A screwed insert closes the neck of a gate valve, holds the stem down against its thrust and carries the outer stem seals. It must come out with a spanner when the seals are changed.

Depths are from the neck's top face:
- Neck: M33 × 1.5 from 3.5 to 16 mm down; above that a plain 33.6 mm mouth with a 0.5 mm lead-in; the top face is 40 mm across.
- Thrust washer, 31 mm outside and 22.6 inside: its upper side lies 13.4 mm down. Leave it 0.4 mm of play.
- Stem: stainless, 17.92 mm, turning slowly by hand.
- Seals: two O-rings 17.5 × 2.5 on the stem, one 30 × 2 against the mouth.
- A rubber cap leaves room for 38.6 mm in diameter and 4.8 mm in height above the neck.
- Upward thrust 13 kN; 115 °C; 16 bar if the inner seal fails.
- 4,000 a year.

Everything here is round but the spanner's grip, so the bush is turned from bar. Brass cuts fast and runs beside a stainless stem without seizing.

It reaches 13 mm down, which leaves the washer its 0.4 mm. About 8.5 mm of full thread engages: 13 kN / (π × 32 × 8.5 / 2) is some 30 MPa of shear.

The stem's grooves are 22 mm across and 3.2 wide, which squeezes the 2.5 mm cord by 18%. Under the head, a 30.4 mm groove squeezes the outer ring by 20% in the mouth. The bore is 18 mm, a close running fit, and flares at its foot to lead the stem in.

The head has a round flange, 37.5 mm wide and 1 mm thick, that seats on the neck outside the lead-in and fixes the depth. Above it a 34 mm hexagon takes the spanner. The head's 4.5 mm height fits under the cap.

The model, in OpenSCAD:

```openscad
// Seal bush. Heights are from its foot, which lies 13 mm below the neck's top face; the head is up.

$fn = 96;

bush_thread = 33;
bush_reach = 13;
bush_head_d = 37.5;
bush_head_h = 4.5;
bush_flange = 1;
bush_flats = 34;
inner_groove_d = 22;
inner_groove_w = 3.2;
inner_grooves = [5, 12];
outer_groove_d = 30.4;
outer_groove_w = 3;
stem_d = 18;

neck = bush_reach - outer_groove_w;
top = bush_reach + bush_head_h;

module bush() {
    difference() {
        rotate_extrude()
            polygon([
                [stem_d / 2 + 0.3, 0],
                [bush_thread / 2 - 1, 0],
                [bush_thread / 2, 1],
                [bush_thread / 2, neck],
                [outer_groove_d / 2, neck],
                [outer_groove_d / 2, bush_reach],
                [bush_head_d / 2, bush_reach],
                [bush_head_d / 2, top],
                [stem_d / 2, top],
                [stem_d / 2, 1]
            ]);

        for (z = inner_grooves)
            translate([0, 0, z])
                cylinder(d = inner_groove_d, h = inner_groove_w, center = true);

        translate([0, 0, bush_reach + bush_flange])
            linear_extrude(bush_head_h)
                difference() {
                    circle(bush_head_d);
                    circle(d = bush_flats / cos(30), $fn = 6);
                }
    }
}

bush();
```
